- The fixed half of a wire shear: 6.5 mm steel wire comes through it, and a blade passes its left face and cuts.
- Datum: on the base plate, below the wire's axis and midway between two M12 threads at y = ±30; x right, y rear.
- Wire axis: 23.75 above the base, along x, fed from the right.
- Blade side: x = -15.4, with a 0.4 mm gap to this part.
- The cut pushes it toward -y with 11.6 kN.
- Base: a key 8 mm wide lies along x at y = 45 and stands 3 mm proud.
- Room: y from -66 to 64.
- After regrinding, by up to 1 mm in all, the gap must be restored without new parts.
- Scale on the wire; 12 a year.

The edge of the wire hole does the cutting, so the block is D2, hardened to 60 HRC in air. It is milled first, then ground on the sole, in the keyway and on the cutting face.

The hole is 6.8 mm, 0.3 over the wire, and so holds it close to the edge. On the feed side a 60° funnel opens to 12 mm to catch a new coil's end.

The key takes the cutting force along y and leaves the block free along x. The screw holes are 14 mm for M12, so after regrinding the block slides up to 1 mm toward the blade and is set with a 0.4 mm feeler. The 21 mm counterbores leave the heads the same freedom.

The block is 30 x 113 x 43 mm. Its screw heads are sunk 15 mm, and the roots of counterbores and keyway are rounded R0.5 for hardening.

The part in CadQuery (millimetres):

```python
"""Cutting block."""

import cadquery as cq

WIRE_D = 6.5
FEED_LIFT = 0.5
SCREW_HEAD = {8: (13, 6), 10: (16, 8), 12: (18, 10)}  # ISO 4762: diameter, socket
DOWEL_SLIP = 0.04  # in the upper piece, which so goes on and comes off by hand
KEYWAY = {8: 3.3, 16: 4.3}  # deep, in the piece above
ROOT_R = 0.5  # in the grooves and counterbores of hardened pieces
BASE_T = 20
PLATE_T = 20
BLOCK_L = 113
BLOCK_W = 30
BLOCK_H = 43
BLOCK_SCREW = 12
BLOCK_SCREWS = [(0, -30), (0, 30)]
BLOCK_COUNTERBORE = 15  # deep
BLOCK_SHIFT = 1  # each way, on its screws
BLOCK_KEY, BLOCK_KEY_AT = 8, 45
WIRE_HOLE = 6.8
WIRE_FUNNEL, FUNNEL_ANGLE = 12, 60  # on the feed side
BED_Z = BASE_T + PLATE_T
WIRE_Z = BED_Z + FEED_LIFT + WIRE_D / 2
BLOCK_HOLE = BLOCK_SCREW + 2 * BLOCK_SHIFT
BLOCK_SUNK_D = SCREW_HEAD[BLOCK_SCREW][0] + 2 * (BLOCK_SHIFT + ROOT_R)


def groove(length, width, depth):
    """In a sole on z = 0, with rounded roots."""
    return (
        cq.Workplane("XY")
        .box(length, width, depth, centered=(True, True, False))
        .edges("|X and >Z")
        .fillet(ROOT_R)
    )


block = (
    cq.Workplane("XY")
    .box(BLOCK_W, BLOCK_L, BLOCK_H, centered=(True, True, False))
    .faces(">Z")
    .workplane()
    .pushPoints(BLOCK_SCREWS)
    .cboreHole(BLOCK_HOLE, BLOCK_SUNK_D, BLOCK_COUNTERBORE)
    .edges("%CIRCLE")
    .edges(cq.selectors.RadiusNthSelector(-1))
    .edges("<Z")
    .fillet(ROOT_R)
)
block = block.cut(
    groove(2 * BLOCK_W, BLOCK_KEY + DOWEL_SLIP, KEYWAY[BLOCK_KEY]).translate((0, BLOCK_KEY_AT, 0))
)
block = (
    block.copyWorkplane(cq.Workplane("YZ", origin=(BLOCK_W / 2, 0, WIRE_Z - BASE_T)))
    .pushPoints([(0, 0)])
    .cskHole(WIRE_HOLE, WIRE_FUNNEL, FUNNEL_ANGLE)
)

result = block
```
